- The 1.99 mm shaft of a small DC motor turns in this at up to 11,900 rpm.
- It sits in a plated steel collar with a bore of 5.49 mm, 2.5 mm long. Datum: the collar's inner face, on the rotor's side.
- A nylon washer, 5 mm across, turns with the rotor 0.9 mm inside the datum, and needs 0.1 mm of play before it touches this part.
- A plastic holder round it has a 7.4 mm hole.
- In a stall the gear at the shaft's far end levers it sideways with 4.4 N. End thrust is light.
- The shaft is threaded in from the rotor's side during closing, by feel.
- It can never be oiled again. 200,000 a year.

Speed matters more than load here. The shaft's surface moves at π × 0.00199 × 11,900 / 60 = 1.2 m/s, while 4.4 N on a 2 × 3.3 mm bore is only 0.7 MPa. Sintered bronze that carries its own oil suits that and is pressed to shape with hardly any waste.

The body is 5.52 mm across, 0.03 mm over the collar, and as long as the collar. Pressing it in closes the bore by about 0.01 mm. I therefore size it to 2.03 mm, which leaves 0.03 mm of play on the shaft.

A flange 0.8 mm thick stops the bushing at the right depth and gives the nylon washer a bronze face to run on. At 7.02 mm it covers the 5 mm washer and clears the holder's hole. The bore has a 0.2 mm lead-in on the flange side, where the shaft comes in blind.

CAD program (CadQuery, mm):

```python
"""Rear bushing."""

import cadquery as cq

LIGHT_PRESS = 0.02
LEAD_IN = 0.2
REAR_BEARING_D = 5.5
BEARING_L = 2.5
BEARING_FLANGE, BEARING_FLANGE_T = 0.75, 0.8
ROTOR_BORE = 2.03

diameter = REAR_BEARING_D + LIGHT_PRESS
stock = 0

r, flange, bore, mouth = (diameter + stock) / 2, diameter / 2 + BEARING_FLANGE, (ROTOR_BORE - stock) / 2, ROTOR_BORE / 2 + LEAD_IN
bushing = (
    cq.Workplane("XZ")
    .polyline([
        (bore, mouth - bore - BEARING_FLANGE_T),
        (mouth, -BEARING_FLANGE_T),
        (flange, -BEARING_FLANGE_T),
        (flange, 0),
        (r, 0),
        (r, BEARING_L - LEAD_IN),
        (r - LEAD_IN, BEARING_L),
        (bore, BEARING_L),
    ])
    .close()
    .revolve(360, (0, 0, 0), (0, 1, 0))
)

result = bushing
```
